This shaft carries a toy fish's tail through the seal in its stern. Datum: the point about which it rocks, X aft.

Ahead, a glass-filled nylon arm, 3.4 mm thick, is moulded round it; the arm ends at X -0.45 and has solid material back to X -5.6. From X -0.35 to 1.85 a silicone sleeve with a 1.25 mm bore grips it. The sleeve wants a 1.5 mm shaft, and is pushed on from the aft end, so nothing there may cut it. From X 1.8 the soft tail is glued over it, with a 1.6 mm bore that ends at X 12.5 and has two flats, 1.12 mm apart, from X 5.95.

The tail must stay upright to the arm. A child may pull it with 70 N, and the drive puts 0.4 mN m through it, 15° each way, up to 5 times a second. Soap and chlorine reach it. 500,000 a year.

A headed pin suits the job: the head and a knurl, drawn plain, anchor it in the nylon, and cold heading makes it from hard-drawn wire without turning. Stainless 304 resists soapy water and the little chlorine in tap water. Pool water holds more, and can in time pit it in the crevice under the sleeve, so the toy must be rinsed and dried after a swim there.

It is 1.5 mm across and 17 mm long, from X -5.05 to 11.95. The head, 2.2 mm across and 0.5 mm thick, lies inside the arm and bears on the nylon with 70 / 2.03 mm² = 34 MPa.

The last 6 mm has two flats, 1.1 mm apart, which hold the tail upright where glue on a round bar could slip. The section there is 1.49 mm², so a 70 N pull gives 47 MPa, little for this steel. Each flat runs out in a 0.6 mm ramp, not a step, because the silicone sleeve slides over it; the aft end is chamfered for the same reason. That chamfer is 0.3 mm deep, because the flats are 0.2 mm: one of 0.15 mm would miss them, and each flat would meet the end face in a square edge 0.48 mm long, which can cut the sleeve. At 0.3 mm each flat ends in the chamfer's cone, at a blunt angle and at least 0.1 mm short of the end face. Between flats and arm the shaft stays round, so the sleeve seals all the way round.

The model, in CadQuery:

```python
"""Tail shaft."""

import cadquery as cq

SHAFT_D = 1.5
SHAFT_LENGTH = 17
SHAFT_CHAMFER, AFT_CHAMFER = 0.15, 0.3  # the aft one is deeper than the flats, so that no square edge meets the seal
SHAFT_HEAD_D, SHAFT_HEAD_H = 2.2, 0.5
SHAFT_FLATS, FLAT_LENGTH, FLAT_RAMP = 1.1, 6, 0.6  # two flats set the tail upright; the seal slides on over their ramps


def beside_flats(across):
    """What the shaft's two flats and their ramps take from a round, with X = 0 at the shaft's front end."""
    start, out = SHAFT_LENGTH - FLAT_LENGTH, SHAFT_D - SHAFT_FLATS
    return (
        cq.Workplane("XY")
        .polyline([
            (start - 2 * FLAT_RAMP, across / 2 + out),
            (start, across / 2),
            (SHAFT_LENGTH + 1, across / 2),
            (SHAFT_LENGTH + 1, across / 2 + out),
        ])
        .close()
        .extrude(SHAFT_D, both=True)
        .mirror("XZ", union=True)
    )


shaft = (
    cq.Workplane("YZ")
    .circle(SHAFT_D / 2)
    .extrude(SHAFT_LENGTH)
    .union(cq.Workplane("YZ").circle(SHAFT_HEAD_D / 2).extrude(SHAFT_HEAD_H))
    .faces("<X")
    .edges()
    .chamfer(SHAFT_CHAMFER)
    .faces(">X")
    .edges()
    .chamfer(AFT_CHAMFER)
    .cut(beside_flats(SHAFT_FLATS))
)

result = shaft
```
